Above a robotic mower's spinning blades, which sweep a radius of 80 mm, this cover keeps grass off the motor, and it is also what the owner grips from below to turn the motor's mount and set the cutting height, with about 0.6 N m. Heights are from the blades' underside: the mount's flat face is at 26.5 mm, with a 20.8 mm spigot 2 mm long and four screws in 5 mm sleeves on a 28 mm circle, and the blade disc has an upright ring of 21.6 to 23.6 mm radius that ends at 22 mm. At the top setting a fixed collar, 61 to 66 mm across, must meet the cover at 26.5 mm; at rim level nothing else comes within 100 mm of the axis, and stones and roots will strike it.

Stones call for a tough plastic rather than a stiff one, so the guard is a 2.5 mm PP shell, moulded in a plain two-part tool.

It is flat on top, where it bolts to the mount and where the collar stops it at the highest setting. Then it slopes down to a rim of 91 mm radius. Inside, the rim leaves the blade tips 8.5 mm, and its edge ends about 0.9 mm above the blades, so they still reach the grass.

Eighteen fins on the slope give the fingers a hold; at a radius of about 82 mm, 0.6 N m is only 7 N. They end 3 mm inside the rim, so an obstacle slides along a smooth edge and finds nothing to turn the height by. The guard doesn't shield the hand, though: the blades lie bare below it, their tips only 11 mm in from the rim's outer edge, and a thumb or palm that closes round the rim can be cut even when they stand still. No shape of the guard cures that, as the blades must lie open to the grass, so the owner has to be warned. On the guard itself a warning would be lost behind the disc, the blades and the clippings. The chassis' designer is therefore asked for a printed label, 80 x 50 mm, on the chassis' flat floor just ahead of the guard, where it is seen before a hand reaches in; its adhesive must be one made for polypropylene. It must tell the owner to switch the mower off and put on cut-resistant gloves before setting the height, and the manual must repeat it; the mower mustn't be sold before both are done. A bare hand can still be cut.

Underneath, a ring outside the disc's own ring overlaps it by 1.2 mm, a labyrinth against grass. The sleeves' holes are 4.92 mm, so the sleeves stay in place during assembly.

CAD program (CadQuery, mm):

```python
"""Blade guard."""

import cadquery as cq

CUP_FOOT = 26.5
BLADE_MOTOR_PCD = 28
SLEEVE = (3.2, 5, 5.4, 8, 0.8)  # compression limiters carry the motor's screws past guard and cup: bore, outside, length under the flange, flange, its thickness
GUARD_WALL, GRIPS, GRIP_R, GRIP_Z = 2.5, 18, (75, 88), 19  # the grips stand inside the smooth rim, so that an obstacle finds nothing to turn it by
GUARD_PROFILE = [(10.5, CUP_FOOT), (68, CUP_FOOT, 10), (89, 9, 8), (91, 1.5)]  # r, z of its top


def turned(profile):
    """A feature revolved about z from corners (r, z)."""
    return cq.Workplane("XZ").polyline(profile).close().revolve(360, (0, 0), (0, 1))


def dome(shoulder, brow, rim):
    """A solid dome, rounded at its shoulder and brow (r, z, radius), down to its rim (r, z)."""
    return (
        turned([(0, shoulder[1]), shoulder[:2], brow[:2], rim, (0, rim[1])])
        .edges(cq.selectors.RadiusNthSelector(1))
        .fillet(brow[2])
        .edges(">Z")
        .fillet(shoulder[2])
    )


under = [(10.5, CUP_FOOT - GUARD_WALL), (67.1, CUP_FOOT - GUARD_WALL, 7.5), (86.8, 7.6, 5.5), (88.5, 1.5)]

# for the fingers that set the height
grips = (
    cq.Workplane("XY", origin=(0, 0, 8))
    .polarArray((GRIP_R[0] + GRIP_R[1]) / 2, 0, 360, GRIPS)
    .rect(GRIP_R[1] - GRIP_R[0], 2.2)
    .extrude(GRIP_Z - 8, taper=1)
)

labyrinth = turned([(26, CUP_FOOT - 1), (27.8, CUP_FOOT - 1), (27.7, 20.8), (26.1, 20.8)])

guard = (
    dome(*GUARD_PROFILE[1:])
    .union(grips)
    .cut(dome(*under[1:]))
    .union(labyrinth)
    .faces(">Z")
    .workplane(origin=(0, 0, CUP_FOOT))
    .hole(2 * under[0][0])
    .polarArray(BLADE_MOTOR_PCD / 2, 45, 360, 4)
    .hole(SLEEVE[1] - 0.08)
)

result = guard
```
